On a robot's moving slide, nine leads of 3 to 6 mm leave a cable chain. Four turn off at its end to the slide's motors; the other five, of 3 to 4 mm, must be carried over a motor toward a sheet-metal mast. Positions (x, y, z) are from the arm's middle line, at the middle height of the kick beam that carries the slide, with x forward, y away from the robot's other arm and z up. The mast's outer face is at y = 161 and has M4 threads at x = -82, z = 182 and 202. Its foot folds inward with its underside at z = 162, from x = -96 forward, and is screwed to the slide's plate, whose back is at x = -58. The chain is 34 mm wide and runs along y. Its end link lies on z = 162 and takes two M4 screws at x = -256 and -274, y = 85. The motor's case lies under the route from y = 90 to 150, with its top at z = 155. The load is about 1 kg of leads and chain, shaken at up to 8 m/s². 300 a year.

The leads need a floor, an outer wall and something to hold the chain, and one sheet can give all three. DC01 of 2 mm is laser-cut and folded twice.

The wall lies flat on the mast and hangs on two M4 screws. At its foot a shelf folds inward, 54 mm deep, with its underside at z = 160. That is 5 mm above the motor, and its top is level with the chain's end link.

The chain ends far behind the mast, so the shelf runs on as a strip 27 mm wide and turns into a tongue 40 mm wide under the chain, 3 mm more than the link on each side. Two clinch nuts there take the chain's screws, as 2 mm of sheet is too thin for M4 threads.

A 20 mm lip along the top stiffens the wall. Toward the back the wall is cut away below z = 201.

Two cable ties hold the leads on the shelf. They run between y = 116 and 137, the lip reaches in only to y = 143, and the shelf's inner edge is open. Friction alone would hold them to about 3 to 5 m/s², and the slide shakes them at 8. Each tie passes through a pair of slots, 5 x 3 mm, at x = -155 and -125. The pairs lie on either side of the leads, at y = 114.5 and 138.5. That leaves 21 mm between the slots, and the five leads side by side take 17. The ties are threaded before the duct is hung, as the 5 mm above the motor is too little to do it afterwards.

The model, in CadQuery:

```python
"""Runner cable duct. Carries the leads over the lift motor. The slide's kick chain ends on its shelf."""

import cadquery as cq

CLEAR = {3: 3.4, 4: 4.5, 5: 5.5, 6: 6.6, 8: 9, 12: 13.5}
CLINCH_HOLE = 5.4
SHEET = 2
GUIDE_TOP = 28
SHOULDER = 2
KICK_CHAIN_W, KICK_CHAIN_MOVING = 34, 50  # behind the kick beam
CHAIN_HOLE_AT = 15
CHAIN_HOLES = 18
KICK_X = -53
SEAT_DEPTH = SHOULDER
RUNNER_KICK_BEND = (-181, -369)
RUNNER_Y = -419
ARM_W = 30
SLIDE_T = 15
SLIDE_FRONT = -ARM_W / 2 - GUIDE_TOP
SLIDE_BACK = SLIDE_FRONT - SLIDE_T
ARM_X = KICK_X - SEAT_DEPTH + GUIDE_TOP - SLIDE_BACK
MAST_T = 3
MAST_Y = (158, 158 + MAST_T)
DUCT_X, DUCT_Z, DUCT_NOTCH, DUCT_SHELF, DUCT_LIP = (-245, SLIDE_BACK - 2), (160, 216), (-166, 201), 54, 20
DUCT_SCREWS = [(-82, 182), (-82, 202)]
TIE_SLOT, TIE_SLOTS = (5, 3), [(x, y) for x in (-155, -125) for y in (114.5, 138.5)]  # for cable ties, on either side of the leads

face, knee, brow = MAST_Y[1] + SHEET, DUCT_Z[0] + 3 * SHEET, DUCT_Z[1] - 3 * SHEET
chain_end = (KICK_X + RUNNER_KICK_BEND[0] - ARM_X, RUNNER_KICK_BEND[1] + KICK_CHAIN_MOVING - CHAIN_HOLE_AT - RUNNER_Y)
bend = 2 * SHEET  # outer radius

# Web against the mast
web = (
    cq.Workplane("XZ", origin=(0, face, 0))
    .polyline([(DUCT_NOTCH[0], knee), (DUCT_X[1], knee), (DUCT_X[1], brow), (DUCT_X[0], brow), (DUCT_X[0], DUCT_NOTCH[1]), DUCT_NOTCH])
    .close()
    .extrude(SHEET)
)
web = web.edges("|Y").edges(cq.selectors.NearestToPointSelector((DUCT_X[0], face - SHEET / 2, DUCT_NOTCH[1]))).fillet(4)
web = web.edges("|Y").edges(cq.selectors.NearestToPointSelector((DUCT_NOTCH[0], face - SHEET / 2, DUCT_NOTCH[1]))).fillet(3)

# Lip along the top
lip = (
    cq.Workplane("YZ", origin=(DUCT_X[0], 0, 0))
    .moveTo(face, brow - 2)
    .vLineTo(DUCT_Z[1] - bend)
    .tangentArcPoint((-bend, bend))
    .hLineTo(face - DUCT_LIP)
    .vLine(-SHEET)
    .hLineTo(face - bend)
    .tangentArcPoint((SHEET, -SHEET))
    .vLineTo(brow - 2)
    .close()
    .extrude(DUCT_X[1] - DUCT_X[0])
)

# Shelf along the bottom
shelf = (
    cq.Workplane("YZ", origin=(DUCT_NOTCH[0], 0, 0))
    .moveTo(face - DUCT_SHELF, DUCT_Z[0])
    .hLineTo(face - bend)
    .tangentArcPoint((bend, bend))
    .vLineTo(knee + 5)
    .hLine(-SHEET)
    .vLineTo(DUCT_Z[0] + bend)
    .tangentArcPoint((-SHEET, -SHEET))
    .hLineTo(face - DUCT_SHELF)
    .close()
    .extrude(DUCT_X[1] - DUCT_NOTCH[0])
)

# Tongue under the end of the kick chain
tongue = (chain_end[1] - CHAIN_HOLE_AT, face - DUCT_SHELF / 2)
half = KICK_CHAIN_W / 2 + 3
chain_seat = (
    cq.Workplane("XY", origin=(0, 0, DUCT_Z[0]))
    .polyline([
        (chain_end[0] - half, tongue[0]),
        (chain_end[0] + half, tongue[0]),
        (chain_end[0] + half, face - DUCT_SHELF),
        (DUCT_NOTCH[0] + 10, face - DUCT_SHELF),
        (DUCT_NOTCH[0] + 10, tongue[1]),
        (chain_end[0] - half, tongue[1]),
    ])
    .close()
    .extrude(SHEET)
    .edges("|Z")
    .edges("<X or <Y")
    .fillet(3)
)

screw_holes = cq.Workplane("XZ", origin=(0, face, 0)).pushPoints(DUCT_SCREWS).circle(CLEAR[4] / 2).extrude(SHEET)
chain_holes = (
    cq.Workplane("XY", origin=(*chain_end, DUCT_Z[0]))
    .rarray(CHAIN_HOLES, 1, 2, 1)
    .circle(CLINCH_HOLE / 2)
    .extrude(SHEET)
)
tie_slots = (
    cq.Workplane("XY", origin=(0, 0, DUCT_Z[0]))
    .pushPoints(TIE_SLOTS)
    .rect(*TIE_SLOT)
    .extrude(SHEET)
    .edges("|Z")
    .fillet(1)
)

duct = web.union(lip).union(shelf).union(chain_seat).cut(screw_holes).cut(chain_holes).cut(tie_slots)

result = duct
```
